One end of a gas-filled X-ray generator must close the vessel, carry the tube's copper anode block and get rid of its 750 W. Distances are from the front, where a fan blows backward. The vessel's aluminium tube, 135 mm outside, ends at 52 mm and must be joined gas-tight; it holds 4 bar, at most 7. The anode block bears on the inside at 52 mm with an 80 mm foot, and its sealed 24 mm spigot comes forward on the axis. A heat sink 131 mm across sits at 36 mm, held by four M4 screws on a 69 mm square, beside a thermostat with an M4 stud 28 mm above the axis. The fan's shroud, 154 mm inside and 160 mm outside, covers the front 20 mm, with screws at 0, 180 and 270 degrees, 10 mm back. 24 a year.

Heat and pressure meet in one wall, so I make it a single piece of 6061-T6, which conducts well and welds to the tube. It is turned from both sides, and the gaps between its fins are milled.

The floor is 16 mm thick. The socket's wall, 2.85 mm, is too thin to clamp its edge, so at 7 bar it sees 1.24 x 0.7 x (67.7 / 16)² = 16 MPa, before allowing for the hole. The hole about doubles that, which is still far below the 100 MPa or so at which 6061 yields where welding has softened it. Conduction through it from the foot costs at most 16 K. It is also deep enough for blind M4 threads that don't pierce the vessel.

In front stands a ring, 132 mm inside, round the heat sink. Twenty-one gaps cut it into fins 3 mm thick and run on 12 mm behind the deck, so the fan's air leaves backward. Three places stay solid to take the shroud's M4 screws. The fins reach 158 mm, stepped to 153.8 mm to enter the shroud.

An 8 mm socket centres the tube for welding.

The part in CadQuery (millimetres):

```python
"""Radiator. z = 0 is its rear and z = 60 its front, from which the brief measures; y is up, and angles run from +x toward +y."""

import math
import cadquery as cq

PITCH = {3: 0.5, 4: 0.7, 5: 0.8, 6: 1, 8: 1.25, 10: 1.5, 12: 1.75}  # ISO 261 coarse
LEAD_IN = 0.5
SIDES = (-1, 1)
BODY_D = 135
END_D = 160
RING_Y = -605
RING_T = 5
SHROUD_L = 70
SHROUD_BORE = 154
RADIATOR_Y, FIN_FRONT, RADIATOR_FLOOR, FIN_L, RADIATOR_L = -550, 36, 16, 48, 60
FINS, FIN_T, FIN_D, FIN_ROOT_D, SKIRT_D, FIN_BLEND = 24, 3, 158, 132, 141, 6.2
FIN_BEVEL, THERMOSTAT, THERMOSTAT_R = (4, 13), (16, 9, 5), 28  # the thermostat's diameter, height and stud
COMB_PITCH = 3
COMB_SCREWS = 23 * COMB_PITCH
LUG_ANGLES, LUG_Y = (0, 180, 270), RADIATOR_Y + 10
SLOT_ANGLES = [k * 360 / FINS for k in range(FINS) if k * 360 / FINS not in LUG_ANGLES]
SHROUD_Y = RING_Y + RING_T
ANODE_SPIGOT_D = 24


def polar(radius, angle):
    return radius * math.cos(math.radians(angle)), radius * math.sin(math.radians(angle))


def square_of(width, height=None):
    return [(a * width / 2, b * (height or width) / 2) for a in SIDES for b in SIDES]


def section(corners):
    """A round piece, from the corners (diameter, height) of its half section."""
    return cq.Workplane("XZ").polyline([(d / 2, z) for d, z in corners]).close().revolve(360, (0, 0, 0), (0, 1, 0))


def radial(radius, angle, z):
    """A plane on a cylinder about z: its z points outward, its x along the cylinder."""
    return cq.Plane(origin=(*polar(radius, angle), z), xDir=(0, 0, 1), normal=(*polar(1, angle), 0))


def holes(body, plane, points, diameter, depth):
    return body.cut(cq.Workplane(plane).pushPoints(points).circle(diameter / 2).extrude(-depth))


def tapped(body, plane, points, size, depth):
    """Blind tapped holes, drilled two pitches deeper than the thread."""
    body = holes(body, plane, points, size, depth)
    return holes(body, plane, points, size - PITCH[size], depth + 2 * PITCH[size])


def fin_gap(root, blend, end=END_D / 2 + 10):
    """The room between two fins, on +x, from root outward."""
    side = lambda x: x * math.tan(math.pi / FINS) - FIN_T / 2 / math.cos(math.pi / FINS)
    corners = [(root, -side(root)), (end, -side(end)), (end, side(end)), (root, side(root))]
    gap = cq.Sketch().polygon(corners + corners[:1])
    return gap.vertices("<X").fillet(blend).reset() if blend else gap


floor, deck, heel = RADIATOR_L - FIN_FRONT - RADIATOR_FLOOR, RADIATOR_L - FIN_FRONT, RADIATOR_L - FIN_L
step, seat = RADIATOR_L - (SHROUD_Y + SHROUD_L - RADIATOR_Y), SHROUD_BORE - 0.2
bore = BODY_D + 0.3

part = section([
    (bore, LEAD_IN), (bore + 2 * LEAD_IN, 0), (SKIRT_D, 0), (SKIRT_D, heel),
    (FIN_D - 2 * FIN_BEVEL[0], heel), (FIN_D, heel + FIN_BEVEL[1]), (FIN_D, step), (seat, step),
    (seat, RADIATOR_L - 1), (seat - 2, RADIATOR_L), (FIN_ROOT_D, RADIATOR_L), (FIN_ROOT_D, deck),
    (ANODE_SPIGOT_D, deck), (ANODE_SPIGOT_D, floor + 2), (ANODE_SPIGOT_D + 4, floor), (bore, floor),
])

for root, blend, depth in ((FIN_ROOT_D / 2 - 8, 0, FIN_FRONT), (SKIRT_D / 2 + 0.1, FIN_BLEND, FIN_L)):
    gap = cq.Workplane("XY", origin=(0, 0, RADIATOR_L)).placeSketch(fin_gap(root, blend)).extrude(-depth)
    for angle in SLOT_ANGLES:
        part = part.cut(gap.rotate((0, 0, 0), (0, 0, 1), angle))

for angle in LUG_ANGLES:
    lug = radial(seat / 2, angle, RADIATOR_L - (LUG_Y - RADIATOR_Y))
    part = holes(part, lug, [(0, 0)], 4, (seat - FIN_ROOT_D) / 2 + 1)

deck_plane = cq.Plane.XY(origin=(0, 0, deck))
part = tapped(part, deck_plane, square_of(COMB_SCREWS), 4, 9.5)
part = tapped(part, deck_plane, [(0, THERMOSTAT_R)], 4, THERMOSTAT[2] + 2)

result = part
```
